Survey crews fix extra sensors on top of a crawler's lifting platform, never twice in the same place. They need a surface there that can be drilled, scraped and replaced.

- The aluminium platform has a flat seat, 298 mm long between two shoulders that are 6 mm high.
- The platform's sides slope at 45 degrees. At the seat it is 58 mm wide, at the shoulders' top 46 mm.
- M3 threads in the seat: 15 mm from the seat's rear end, then every 90 mm, four in a row; two rows, 20.5 mm to each side of the middle.
- Sensors weigh up to 2 kg in all.
- Nothing may catch on roots or cables along the sides.
- From frost to a hot van; often under water.
- 60 a year.

The strip should be softer than the platform and cheap to spoil. Acetal drills cleanly, takes up almost no water and needs no coating. At this volume it is milled from sheet, taped down to a plate.

It fills the 6 mm seat, and its flanks carry on the platform's 45 degree slopes, so there is no step along the sides. Acetal grows by about 0.09 mm per metre and degree more than aluminium. With 0.3 mm free at each end the strip would touch after a rise of some 22 degrees. I make it 296.6 mm long, and the 0.7 mm at each end takes some 50: fitted at 20 degrees, it is still free in a van at 70. In a hotter van it presses on the shoulders, and the screws must keep it flat.

The screws must let it move too. The outer ones stand 270 mm apart, and round 3.4 mm holes would give 0.2 mm of play each way, which is used up after some 16 degrees, hot or cold. Beyond that the strip would drag on the screws and wear its holes oval. So all eight holes are slots along the strip, 3.4 x 4.8 mm with wells of 6 x 7.4 mm. The screws' heads have 0.85 mm of play each way in them, enough for some 70 degrees, hot or cold.

Eight M3 screws hold it. Their heads sit 2 mm deep, which leaves 4 mm of plastic under them. A 3 mm cap head would stand 1 mm proud near the slope, where a root may touch it, and a sensor's base would have to clear it. Sinking cap heads fully would leave only 3 mm to clamp. So I fit M3 button heads (ISO 7380): they are 1.65 mm high and 5.7 mm wide, and lie 0.35 mm below the top, where neither a root nor a sensor's base meets them. The wells reach 23.5 mm from the middle and the top only 23 mm, so each well nicks the slope's upper edge, 0.5 mm deep and 4.7 mm long. The thin edge left there must be scraped round after milling, so that no root hooks on it.

The part in build123d (millimetres):

```python
"""Top strip. x runs forward, y = 0 is the middle; the seat's rear end lies at x = -20 and its face at z = 20."""

from typing import NamedTuple
from build123d import *

X = Vector(1, 0, 0)
Z = Vector(0, 0, 1)
BOTH = (-1, 1)
CLEARANCE = {2: 2.4, 2.5: 2.9, 3: 3.4, 4: 4.5, 5: 5.5, 8: 8.4}
CAP_HEAD = {2: 3.8, 2.5: 4.5, 3: 5.5, 4: 7, 5: 8.5}
SUNK_HEAD = 2.24  # ISO 10642 head, in diameters


class Bore(NamedTuple):
    """A hole from its mouth, or from the seat of its screw's head."""
    at: tuple
    way: Vector
    d: float
    depth: float
    kind: str = "drill"  # drill, ream, tap, or seat: flat-bottomed and fine-bored
    through: bool = True
    well: tuple = None  # counterbore above the seat: diameter, height
    sink: float = 0  # diameter of the countersink or lead-in
    pitch: float = 0


def cleared(spots, way, d, depth, well=0, sunk=False):
    return [Bore(at, way, CLEARANCE[d], depth, well=(CAP_HEAD[d] + 0.5, well) if well else None, sink=SUNK_HEAD * d * sunk) for at in spots]


RAIL_Y = (30.5, 37.5)
DECK_BOTTOM = -10
DECK_TOP = 26
DECK_SHOULDER = 11.5
STRIP_X, STRIP_Z = (-20, 278), 20
STRIP_SCREWS = [(-5 + 90 * k, s * 20.5) for k in range(4) for s in BOTH]
STRIP_GAP, SLOT_STRETCH = 0.7, 1.4  # room for heat and frost: at each end of the strip, and along each hole and its well
# The wells take M3 button heads (ISO 7380), 5.7 wide and 1.65 high; cap heads would stand proud
STRIP_HOLES = cleared([(x, y, DECK_TOP - 2) for x, y in STRIP_SCREWS], -Z, 3, DECK_TOP - STRIP_Z - 2, well=2)


def outline(points, radius=0):
    with BuildSketch(mode=Mode.PRIVATE) as sketch:
        with BuildLine():
            Polyline(*points, close=True)
        make_face()
        if radius:
            fillet(sketch.vertices(), radius)
    return sketch.sketch


def mill_slots(holes):
    """Cuts each hole and its well, both drawn out along x."""
    for h in holes:
        for d, start, end in ((h.well[0], -h.well[1], 0), (h.d, 0, h.depth)):
            with BuildSketch(Plane(h.at, X, h.way).offset(start), mode=Mode.PRIVATE) as slot:
                SlotOverall(d + SLOT_STRETCH, d)
            extrude(slot.sketch, amount=end - start, dir=h.way, mode=Mode.SUBTRACT)


def deck_corners():
    half = [(RAIL_Y[1], DECK_BOTTOM), (RAIL_Y[1], DECK_SHOULDER), (RAIL_Y[1] - DECK_TOP + DECK_SHOULDER, DECK_TOP)]
    return half + [(-y, z) for y, z in reversed(half)]


def deck_section():
    return outline(deck_corners())


with BuildPart() as strip:
    extrude(Plane.YZ.offset(STRIP_X[0] + STRIP_GAP) * deck_section(), amount=STRIP_X[1] - STRIP_X[0] - 2 * STRIP_GAP, dir=X)
    split(bisect_by=Plane.XY.offset(STRIP_Z))
    mill_slots(STRIP_HOLES)

result = strip.part
```
